Enamelled 0.9 mm wire is wound straight onto a motor's stator, 18 turns in two layers on each tooth, and must never touch the iron. Two equal parts, one pushed in from each end, protect it; that makes 20,000 a year.

The stack is 20 mm long, with a 24 mm bore and a 58 mm outside. Its twelve teeth are 4 mm wide, and the slots between them open outward through 2.2 mm mouths. Each slot's flat floor lies 14.8 mm from the axis and the flat undersides of the teeth's tips 27.1 mm; its corners are rounded to 0.4 mm. Four pegs, 1.5 mm across at 18 mm radius in the middle of every third tooth, stand 0.25 mm out of one end face. Magnets turn 0.5 mm outside the teeth, and the rotor's floor turns 4.2 mm beyond one end of the stack. At the other end, ribs out to 13.4 mm radius support the iron. The winding is varnished and runs warm.

Twelve slots need thin walls that stand up to the pull of winding, which suits moulded PA6 with 30% glass. Each part is a 2 mm cap with slot walls that reach 9.9 mm into the stack. The two parts meet with a 0.2 mm gap, too narrow for 0.9 mm wire.

The walls are 0.96 mm thick at 1.5 mm inside the slot and thin from there to about 0.8 mm by their draft. They clear the iron by 0.03 mm.

Height is scarce under the rotor. Over each tooth the cap therefore becomes a round-backed arm of 3 mm radius, whose curve begins 1.5 mm inside the slot. The curve also thins the wall: over the tooth's edges only 0.5 mm of plastic parts the wire from the iron, so the first wound stators must be tested for contact between the two. The wire bends gently, and its outer layer still clears the rotor's floor by 0.8 mm. A ring inside and a flange at the tooth's tip keep the lower layer in place. They rise only 0.5 mm above the arm's crown, so the upper layer lies above them there, and is held by the slot walls on both sides, its own tension and the varnish.

The cap spans 13.8 to 28.4 mm radius, clear of ribs and magnets. Shallow pits clear the pegs, so one shape serves both ends.

The part in CadQuery (millimetres):

```python
"""End insulator. A half shell: it caps one end of the stack and lines each slot to the middle, so that no wire touches iron."""

import math
import cadquery as cq

TEETH = 12
STATOR_D = 58
LAMINATION_T = 0.5
LAMINATIONS = 40
YOKE_R = 14.8
TOOTH_W, SHOE_X, SLOT_MOUTH, SLOT_R = 4, 27.1, 2.2, 0.4
STACK_H = LAMINATION_T * LAMINATIONS
INTERLOCK_D, INTERLOCK_H, INTERLOCK_R, INTERLOCK_COUNT = 1.5, 0.25, 18, 4  # half-sheared pegs that clock each plate in the next
INSULATOR_R, INSULATOR_H = (13.8, 28.4), 2
LINER_T, LINER_PLAY, LINER_DRAFT, LINER_GAP = 0.96, 0.03, 0.5, 0.2  # the insulators' slot walls, which meet in the middle of the stack
ARM_R, COIL_SINK = TOOTH_W / 2 + LINER_PLAY + LINER_T, 1.5  # the round back that the wire bends over begins inside the slot


def polar(radius, angle):
    return radius * math.cos(math.radians(angle)), radius * math.sin(math.radians(angle))


INTERLOCKS = [polar(INTERLOCK_R, 360 * k / INTERLOCK_COUNT) for k in range(INTERLOCK_COUNT)]


def slot_outline(inset=0, mouth=SLOT_MOUTH):
    """Corners of the slot that follows the tooth on +X, from its mouth round to its mouth; inset moves its walls inward."""
    out = cq.Vector(*polar(1, 180 / TEETH))
    side = cq.Vector(-out.y, out.x) * (-mouth / 2)
    shoe, y = SHOE_X - inset, TOOTH_W / 2 + inset
    neck, root = (shoe - side.x) / out.x, YOKE_R + inset * (1 - out.y) / out.x
    flank = [out * (STATOR_D / 2 + 1) + side, out * neck + side, cq.Vector(shoe, y), cq.Vector(root, y)]
    other = [out * (2 * p.dot(out)) - p for p in reversed(flank)]
    return [(p.x, p.y) for p in flank + other]


def liner_section(z, thinning=0):
    """The liner's outline at the height z; thinning moves each of its walls into the material."""
    mouth = SLOT_MOUTH + 2 * SLOT_R + 2 * thinning
    outer = slot_outline(LINER_PLAY + thinning, mouth)
    inner = slot_outline(LINER_PLAY + LINER_T - thinning, mouth)
    points = [cq.Vector(x, y, z) for x, y in outer[1:-1] + inner[-2:0:-1]]
    wire = cq.Wire.makePolygon(points, close=True)
    corners = [
        min(wire.Vertices(), key=lambda v: (v.Center() - cq.Vector(x, y, z)).Length)
        for x, y in outer[2:-2]
    ]
    return wire.fillet2D(SLOT_R - thinning, corners)


def at_teeth(tool):
    """A copy of the tool for each tooth."""
    return cq.Workplane("XY").polarArray(0, 0, 360, TEETH).eachpoint(lambda loc: tool.val().moved(loc))


inner = slot_outline(LINER_PLAY + LINER_T, SLOT_MOUTH + 2 * SLOT_R)
(shoe, _), (root, _) = inner[2:4]

# each liner is straight beside the coil's bay, then drafted to the middle of the stack
liner_end = (STACK_H - LINER_GAP) / 2
thinning = (liner_end - COIL_SINK) * math.tan(math.radians(LINER_DRAFT))
straight = cq.Solid.extrudeLinear(liner_section(-COIL_SINK), [], cq.Vector(0, 0, COIL_SINK))
drafted = cq.Solid.makeLoft([liner_section(-COIL_SINK), liner_section(-liner_end, thinning)], True)

# the coil's bay leaves a round-backed arm on each tooth, between the ring and a flange on the shoe
bay = (
    cq.Workplane("YZ", origin=(root, 0, 0))
    .moveTo(-ARM_R, -COIL_SINK)
    .lineTo(-ARM_R, 2 * ARM_R - COIL_SINK)
    .lineTo(ARM_R, 2 * ARM_R - COIL_SINK)
    .lineTo(ARM_R, -COIL_SINK)
    .threePointArc((0, ARM_R - COIL_SINK), (-ARM_R, -COIL_SINK))
    .close()
    .extrude(shoe - root)
)
slot = cq.Workplane("XY").polyline(inner).close().extrude(INSULATOR_H)
interlock_pits = (
    cq.Workplane("XY")
    .pushPoints(INTERLOCKS)
    .circle((INTERLOCK_D + 0.4) / 2)
    .extrude(INTERLOCK_H + 0.1)
)

insulator = (
    cq.Workplane("XY")
    .circle(INSULATOR_R[1])
    .circle(INSULATOR_R[0])
    .extrude(INSULATOR_H)
    .cut(at_teeth(slot))
    .union(at_teeth(cq.Workplane(obj=straight)))
    .union(at_teeth(cq.Workplane(obj=drafted)))
    .cut(at_teeth(bay))
    .cut(interlock_pits)
)

result = insulator
```
